Back half of a walking toy robot's body; 60,000 a year, indoors. Datum: middle of the underside on the seam; y back, z up.

- Front cover: 95 × 120 at the seam, 1.5 wall.
- Gearbox: back at y 9.8; 2.9 screws at x ±13, z 19.6 and 99.6. 1.1 leads pass behind it.
- Panel posts, 5.8 across, end at y −3.3: (±20, 114), (±10, 6); 2.9 × 9.5 screws from behind.
- Two D cells, 34.2 × 61.5, upright at x ±17.15, on sprung contacts 7.5 wide.
- Snap cover, 74 square about z 59.5: hooks at x −38, z 34 and 84.5; tongue at x 39.5, z 55.5.
- Switch: 2 mm pivot at z 107, rivet at (−7.3, 105.7), ridged lever ±23° through the top.
- Neck flange: 59 × 1.9, keyed. The head's 2.5 spindle turns in its middle and passes through the top.
- Shoulders: 12 mm, z 97.5, 95 N.
- Legs: 24 wide at x ±28.5, backs at y 20, notched down to z −3.3, rocking 5.6° about (y 3, z 45). Gaps under 5.

Nearly every neighbour is reached from the front or the back, so I mould the shell in HIPS with the tool opening along y. Walls are 1.5 mm.

The bay is a 70 mm square pocket sunk from behind. Its floor is 1.6 thick and ends 2.6 mm short of the gearbox, which leaves room for the leads. Ribs beside each contact stop a cell before it flattens the spring.

Screw wells run right through the body to the panel's posts. A 2 mm floor leaves 7.5 mm of each screw in its post. Shallow sockets locate the posts, and ribs past the seam line up the cover.

Behind each leg the gap is over 5 mm at rest, and the thigh moves another 4.4. A ramp 7.2 long therefore dips 3 mm into the thigh's notch. A land in the switch slot gives the lever its two rest places, and a rib in the collar's groove keys the neck.

CAD program (FreeCAD, mm):

```python
"""Back shell."""

import FreeCAD as App
import Part
from FreeCAD import Vector
from math import cos, radians, sin, tan

UP = (0, 0, 1)
FRONT = (0, -1, 0)
BACK = (0, 1, 0)
BOTH = (1, -1)
DRAFT, PIN_DRAFT = 1.0, 0.6
RUN = 0.1  # play of a shaft in its hole, on the diameter
TORSO_W = 95
TORSO_H = 120
SHELL_D = 38
WALL = 1.5
BEVEL = {-1: (37.5, 31), 1: (41, 33)}  # front and back: half width of the flat face, depth at which the bevel starts
COLLAR_R, COLLAR_H, NECK_SEAT_R, GROOVE_R, GROOVE_H, SPINDLE_WAY_R = 32, 4.4, 27.6, 29.8, 2.6, 6
KEY_W, KEY_Y = 3, 27.9  # a rib in the collar's groove keeps the neck from turning
LEG_X, LEG_WAY_W, LEG_WAY = 28.5, 26.4, {-1: 27.5, 1: 25.5}
GUARD_W = 18.8
GUARD_L = 7.2
GUARD_DROP = 3
SHOULDER_Z, TRUNNION_D = 97.5, 12
WELLS = [(x * s, z) for x, z in ((20, 114), (10, 6)) for s in BOTH]
WELL_D, WELL_WALL, WELL_END, POST_END, WELL_FLOOR, POST_D, PILOT_D = 6.5, 1.2, -4.5, -3.3, -1.3, 5.8, 2.3
BAY_W, BAY_H, BAY_Z, BAY_FLOOR, BAY_WALL = 70, 70, 59.5, 14, 1.6
FRAME_SCREWS = [(13 * s, z) for z in (19.6, 99.6) for s in BOTH]
LEAD_D, LEAD_GRIPS = 1.1, [(-6, 45), (3, 45), (8, 84)]
TAB_ZS, TAB_W, TAB_SLOT_X, CATCH_X, CATCH_Z, CATCH_W = (34, 84.5), 5, (-39.05, -36.7), 39.2, 55.5, 10
SWITCH_Z, SWITCH_SWING, SWITCH_STUD, SWITCH_BOSS = 107, 23, (-7.3, 105.7), 0.6
LEVER_W = 4.4
LEVER_T = 2.5
BLADE_T = 0.2
TAG_T = 0.3
TAG_TURN = 30
SWITCH_Y, SLOT_Y = SHELL_D - WALL - SWITCH_BOSS - TAG_T, COLLAR_R + 0.3
RIDGE_H = 0.5
RIDGE_TOP = 0.4
RIDGE_FLANK = 40
DETENT = 0.35
RIVET_D = 2
CELL_L = 61.5
CELL_PIP = 1.5
CELL_X = 17.15
CELL_Z = BAY_Z - CELL_L / 2
STRIP_T = 0.4
STRIP_W = 7.5
STRIP_TAG_W = 5
BAY_LOW, BAY_HIGH = BAY_Z - BAY_H / 2 + 0.45, BAY_Z + BAY_H / 2 - 0.45  # the pads on which the contacts lie
CONTACTS = [(s * CELL_X, z, way) for z, way in ((BAY_LOW, 1), (BAY_HIGH, -1)) for s in BOTH]
CONTACT_RISE = CELL_Z - BAY_LOW
CELL_STOP = 0.3
FRAME_Y = (-22, 9.8)


def slope(angle):
    return tan(radians(angle))


def polar(r, angle, about=(0, 0)):
    return about[0] + r * cos(radians(angle)), about[1] + r * sin(radians(angle))


def peg(at, way, d, length, draft=PIN_DRAFT):
    """A boss or core pin of diameter d at its root."""
    if draft:
        return Part.makeCone(d / 2, d / 2 - length * slope(draft), length, Vector(*at), Vector(*way))
    return Part.makeCylinder(d / 2, length, Vector(*at), Vector(*way))


def slab(x, y, z):
    """A box between the given limits."""
    x, y, z = sorted(x), sorted(y), sorted(z)
    return Part.makeBox(x[1] - x[0], y[1] - y[0], z[1] - z[0], Vector(x[0], y[0], z[0]))


def outline(points):
    points = [Vector(*p) for p in points]
    return Part.makePolygon(points + [points[0]])


def prism(points, along):
    return Part.Face(outline(points)).extrude(Vector(*along))


def ruled(*outlines):
    return Part.makeLoft([outline(points) for points in outlines], True, True)


def pad(axis, start, end, u, v, draft=DRAFT):
    """A rib or pocket along axis 0, 1 or 2, which spans u and v on the other two at start and narrows toward end."""
    (u0, u1), (v0, v1), outlines = sorted(u), sorted(v), []
    for at, d in ((start, 0), (end, abs(end - start) * slope(draft))):
        corners = [[u0 + d, v0 + d], [u1 - d, v0 + d], [u1 - d, v1 - d], [u0 + d, v1 - d]]
        outlines.append([(*c[:axis], at, *c[axis:]) for c in corners])
    return ruled(*outlines)


def about(middle, width):
    return middle - width / 2, middle + width / 2


def torso_half(side, wall=0.0):
    """The outside of the front (-1) or back (1) half, or with wall the room in it."""
    face, bevel = BEVEL[side]
    half, past = TORSO_W / 2 - wall, -1 if wall else 0
    plan = [(half - past * slope(DRAFT), past), (half - bevel * slope(DRAFT), bevel - wall / 2), (face - wall / 3, SHELL_D - wall)]
    points = [(x * side, y * side, 0) for x, y in plan] + [(-x * side, y * side, 0) for x, y in plan[::-1]]
    body = prism(points, (0, 0, TORSO_H))
    body = body.common(pad(1, -side, 40 * side, (-60, 60), (wall - slope(DRAFT), TORSO_H - wall + slope(DRAFT))))
    return body.makeFillet(0.5 if wall else 1.2, [e for e in body.Edges if e.CenterOfMass.y * side > 1])


def collar_disc(side, r, z0, z1):
    """A half disc on the torso's top whose flat faces have draft."""
    return peg((0, 0, z0), UP, 2 * r, z1 - z0, 0).common(pad(1, 0, 40 * side, (-50, 50), (z0, z1), PIN_DRAFT))


def shell_ways(side):
    """What opens through the rim of either half: the neck's seat, the shoulders and the legs."""
    return [
        collar_disc(side, GROOVE_R, TORSO_H, TORSO_H + GROOVE_H),
        peg((0, 0, TORSO_H + 1), UP, 2 * NECK_SEAT_R, COLLAR_H + 2, 0),
        peg((0, 0, TORSO_H - 4), UP, 2 * SPINDLE_WAY_R, 5, 0),
        *[peg((s * (TORSO_W / 2 - 4), 0, SHOULDER_Z), (s, 0, 0), TRUNNION_D + 0.3, 7, 0) for s in BOTH],
        *[pad(1, 0, LEG_WAY[side] * side, about(LEG_X * s, LEG_WAY_W), (-3, 4)) for s in BOTH],
    ]


def seam_ribs():
    """Ribs in the back that reach past the seam and line up the chest cover"""
    inner, room = TORSO_W / 2 - WALL, torso_half(1, 0.6)
    ribs = [pad(1, BEVEL[1][1], 0, (s * (inner - 2.2), s * (inner + 0.7)), about(z, 1.5), 0.5).common(room) for s in BOTH for z in (14, 60, 110)]
    return ribs + [slab((s * (inner - 1.9), s * (inner - 0.12)), (-2, 0), about(z, 0.9)) for s in BOTH for z in (14, 60, 110)]


def leg_guards(side, low=0.0, high=WALL):
    """A ramp at this end of each leg's way, which follows the swing of the thigh's lip; low and high are measured from its underside"""
    root = LEG_WAY[side] * slope(DRAFT)
    rows = [(LEG_WAY[side], root, GUARD_W / 2), (LEG_WAY[side] - GUARD_L, root - GUARD_DROP, GUARD_W / 2 - GUARD_L * slope(DRAFT))]
    corners = ((-1, low), (1, low), (1, high), (-1, high))
    return [ruled(*[[(s * LEG_X + k * half, y * side, z + dz) for k, dz in corners] for y, z, half in rows]) for s in BOTH]


def torso_shell(side):
    shell = torso_half(side).fuse(collar_disc(side, COLLAR_R, TORSO_H - 1.2, TORSO_H + COLLAR_H)).removeSplitter()
    shell = shell.makeFillet(1.2, [e for e in shell.Edges if e.CenterOfMass.z > TORSO_H + 3 and e.CenterOfMass.y * side > 1])
    shell = shell.cut(torso_half(side, WALL))
    shell = shell.cut(shell_ways(side))
    return shell.fuse(leg_guards(side)).removeSplitter()


def back_pockets():
    """What is sunk into the back from outside: the bay, the screw wells and the switch's slot."""
    top = TORSO_H - SHELL_D * slope(DRAFT) - SWITCH_Z
    slot = top * slope(SWITCH_SWING) + LEVER_W / 2 / cos(radians(SWITCH_SWING)) + 0.1
    return [
        pad(1, SHELL_D, BAY_FLOOR, about(0, BAY_W), about(BAY_Z, BAY_H)),
        pad(1, SHELL_D, SLOT_Y, (-slot, slot), (TORSO_H - 2.4, TORSO_H + 2), PIN_DRAFT),
        *[peg((x, SHELL_D, z), FRONT, WELL_D, SHELL_D - WELL_FLOOR) for x, z in WELLS],
    ]


def catch_window():
    return slab((CATCH_X - 2, CATCH_X + 0.6), (SHELL_D - WALL - 1, SHELL_D + 1.6), about(CATCH_Z, CATCH_W - 3))


def detent_land():
    """It fills the switch's slot between the two places of the lever's ridge, whose flanks its ends follow"""
    ridge, top, outlines = SWITCH_Y - BLADE_T - LEVER_T - RIDGE_H, TORSO_H - SLOT_Y * slope(DRAFT), []
    for y in (SLOT_Y, ridge + DETENT):
        inset = (RIDGE_TOP / 2 + (y - ridge) / slope(RIDGE_FLANK) + 0.03) / cos(radians(SWITCH_SWING))
        ends = [((z - SWITCH_Z) * slope(SWITCH_SWING) - inset, z) for z in (top - WALL, top)]
        outlines.append([(x, y, z) for x, z in ends] + [(-x, y, z) for x, z in ends[::-1]])
    return ruled(*outlines)


inside, floor = SHELL_D - WALL, BAY_FLOOR - BAY_WALL
shell = torso_shell(1)
shell = shell.fuse(seam_ribs())
shell = shell.fuse(pad(1, GROOVE_R + 0.5, KEY_Y, about(0, KEY_W), (TORSO_H - 1, TORSO_H + GROOVE_H + 0.5)))
shell = shell.fuse(pad(1, inside, floor, about(0, BAY_W + 2 * BAY_WALL), about(BAY_Z, BAY_H + 2 * BAY_WALL)))
room = torso_half(1, 0.6)
for x, z in WELLS:
    shell = shell.fuse(peg((x, inside, z), FRONT, WELL_D + 2 * WELL_WALL, inside - WELL_END))
    way = 1 if z > TORSO_H / 2 else -1
    shell = shell.fuse(pad(1, inside, 0.5, about(x, 5.4), (z, z + way * 5), PIN_DRAFT).common(room))  # ties the well to the wall
# Posts for the gearbox, tied to the bay, and pairs of pips that grip the leads
for x, z in FRAME_SCREWS:
    shell = shell.fuse(peg((x, inside, z), FRONT, POST_D + 0.5, inside - FRAME_Y[1], 0.5))
    shell = shell.fuse(pad(1, inside, floor, about(x, 4.8), (z, z + (4.6 if z < BAY_Z else -4.6)), 0.5))
shell = shell.fuse([peg((x + s * (LEAD_D + 1.4) / 2, floor, z), FRONT, 1.5, 2.2) for x, z in LEAD_GRIPS for s in BOTH])
shell = shell.fuse(peg((0, inside, SWITCH_Z), FRONT, 6, SWITCH_BOSS))
for x, z in (polar(5.2, TAG_TURN - 90 + 27 * s, (0, SWITCH_Z)) for s in BOTH):
    shell = shell.fuse(peg((x, inside, z), FRONT, 1.25, SWITCH_BOSS + TAG_T))  # the pivot's tag lies between these pips
shell = shell.removeSplitter().cut(back_pockets())
shell = shell.fuse(detent_land())
for x, z in WELLS:
    shell = shell.cut(peg((x, WELL_END, z), BACK, POST_D + 0.2, POST_END - WELL_END))
    shell = shell.cut(peg((x, WELL_END, z), BACK, 3.1, 4, 0))
shell = shell.cut([peg((x, FRAME_Y[1], z), BACK, PILOT_D, 25, 0.5) for x, z in FRAME_SCREWS])
shell = shell.cut([peg((x, SHELL_D, z), FRONT, RIVET_D + RUN, 3, 0) for x, z in ((0, SWITCH_Z), SWITCH_STUD)])
# For each contact a pad, a slot that grips its foot, and two ribs that stop the cell: higher ones beside a pip
for x, z, way in CONTACTS:
    shell = shell.fuse(slab(about(x, STRIP_W + 3.4), (BAY_FLOOR, BAY_FLOOR + 2.9), (z, z - way)))
    shell = shell.cut(slab(about(x, STRIP_TAG_W + 0.2), (floor, BAY_FLOOR), (z, z + way * STRIP_T)))
    high = CONTACT_RISE - CELL_STOP + CELL_PIP * (x * way < 0)
    for k in BOTH:
        rib = about(x + k * (STRIP_W / 2 + 0.9), 1.4)
        shell = shell.fuse(pad(1, BAY_FLOOR, BAY_FLOOR + 9, rib, (z - way, z + way * high)))
        corners = [(rib[0], BAY_FLOOR + 9 + dy, z + way * high + dz) for dy, dz in ((2.5, 0), (0, 2.5), (-2.5, 0), (0, -2.5))]
        shell = shell.cut(prism(corners, (1.4, 0, 0)))
# Slots and catch for the battery cover
shell = shell.cut([slab(TAB_SLOT_X, (inside, SHELL_D), about(z, TAB_W + 1)) for z in TAB_ZS])
hook = [(CATCH_X + 0.6, SHELL_D - 0.5), (CATCH_X + 2.2, SHELL_D - 0.5), (CATCH_X + 2, SHELL_D + 3.8), (CATCH_X + 0.8, SHELL_D + 3.8), (CATCH_X + 0.6, SHELL_D + 1.6)]
shell = shell.fuse(prism([(x, y, CATCH_Z - CATCH_W / 2) for x, y in hook], (0, 0, CATCH_W)))
nose = [(CATCH_X - 0.45, SHELL_D + 1.6), (CATCH_X + 1, SHELL_D + 1.6), (CATCH_X + 0.8, SHELL_D + 3.8), (CATCH_X - 0.45, SHELL_D + 2)]
shell = shell.fuse(prism([(x, y, CATCH_Z - CATCH_W / 2 + 1.5) for x, y in nose], (0, 0, CATCH_W - 3)))
shell = shell.cut(catch_window())

result = shell.removeSplitter()
Part.show(result)
```
